- Fixed pin on which a small idler gear turns, between the wheel and the brush of a pool robot.
- Datum: outer face of the boss in the side plate that holds the pin.
- Boss: glass-filled plastic, 12 mm in diameter, 9.7 mm deep, open at the back. Its hole is made to suit the pin.
- Gear: acetal, 8 mm wide, hub 11 mm in diameter, bored to suit the pin. It needs 0.6 mm of end play in all and must not come off.
- A turning wheel's web passes 11.8 mm from the datum.
- Load: up to 280 N across the pin at the gear's middle, when the brush jams in reverse.
- Runs wet in chlorinated or salt water, with no grease.
- 100,000 a year, fitted from outside in one stroke.

A headed pin does both jobs in one piece: the shank is the bearing and the head keeps the gear on. It is cold headed from 316 stainless wire, which stands salt water and wastes no bar.

The shank is 6 mm. The load acts 4.3 mm from the boss, so the bending stress is 280 × 4.3 / 21.2 = 57 MPa, well within the steel. The plastic decides the size: in the 9.7 mm hole the pressure peaks at about 32 MPa, and a thinner pin would raise it. Against the gear it is 280 / (6 × 8) = 6 MPa.

The length under the head is 18.3 mm: 8 mm of gear, 0.6 mm of play and the full depth of the boss. The tip is knurled and pressed in, so no clip or thread is needed. A smooth pin can work loose as the plastic creeps, so the last 4 mm have a rolled straight knurl: twelve grooves 0.2 mm deep, into which the plastic creeps and keeps the pin from turning. It is 6 mm across its crests so that it still passes through the gear, and the boss's hole is 5.94 mm for the press fit. The grooves take a quarter of the surface there. That raises the pressure at the tip from about 22 to 30 MPa, still below the 32 MPa at the hole's mouth.

The head is 10 mm across, enough to hold the gear's hub, and 1.8 mm thick. It ends 10.4 mm from the boss, clear of the wheel.

The part in build123d (millimetres):

```python
"""Idler pin, knurled at the tip and pressed into the side plate.

z = 0 is the underside of the head, 8.6 mm outside the boss's outer face; z runs inward, to the tip.
"""

import math
from build123d import *

IDLER_PIN, IDLER_PIN_LENGTH, IDLER_HEAD = 6, 18.3, (10, 1.8)
KNURL = (12, 0.2, 4)  # grooves: count, depth, length from the tip


def outline(corners, inset=0):
    """The closed wire through rounded corners, moved inward by inset."""
    points = [Vector(*c[:2]) for c in corners]
    hand = math.copysign(1, sum(a.cross(b).Z for a, b in zip(points, points[1:] + points[:1])))
    turns = []
    for k, (point, corner) in enumerate(zip(points, corners)):
        into, out = (point - points[k - 1]).normalized(), (points[(k + 1) % len(points)] - point).normalized()
        left = Vector(0, 0, hand).cross(into + out) / (1 + into.dot(out))
        point, convex = point + left * inset, math.copysign(1, hand * into.cross(out).Z)
        if len(corner) < 3 or not corner[2]:
            turns.append([point])
            continue
        radius = max(corner[2] - convex * inset, 0.3)
        run = radius * math.tan(math.acos(into.dot(out)) / 2)
        turns.append([point - into * run, point + left * convex * radius * (1 - 1 / left.length), point + out * run])
    edges = []
    for turn, following in zip(turns, turns[1:] + turns[:1]):
        if len(turn) == 3:
            edges.append(Edge.make_three_point_arc(*turn))
        if (turn[-1] - following[0]).length > 1e-6:
            edges.append(Edge.make_line(turn[-1], following[0]))
    return Wire(edges)


def turned(profile, at=(0, 0), inset=0):
    """A profile (radius, z) turned about an upright axis."""
    return Pos(*at) * Solid.revolve(Plane.XZ * Face(outline(profile, inset)), 360, Axis.Z)


def headed_pin(d, length, head):
    """Shank from z = 0 to length, head below."""
    return turned([(0, -head[1]), (head[0] / 2, -head[1], 0.5), (head[0] / 2, 0, 0.3), (d / 2, 0), (d / 2, length - 0.5), (d / 2 - 0.5, length), (0, length)])


def knurl_grooves(d, length):
    """Straight V grooves round the tip; the crests between them keep the shank's diameter."""
    r, (count, depth, run) = d / 2, KNURL
    profile = outline([(r - depth, 0), (r + 0.1, -depth - 0.1), (r + 0.1, depth + 0.1)])
    groove = Solid.extrude(Plane.XY.offset(length - run) * Face(profile), Vector(0, 0, run))
    return [Rot(0, 0, 360 * k / count) * groove for k in range(count)]


with BuildPart() as pin:
    add(headed_pin(IDLER_PIN, IDLER_PIN_LENGTH, IDLER_HEAD))
    add(knurl_grooves(IDLER_PIN, IDLER_PIN_LENGTH), mode=Mode.SUBTRACT)

result = pin.part
```
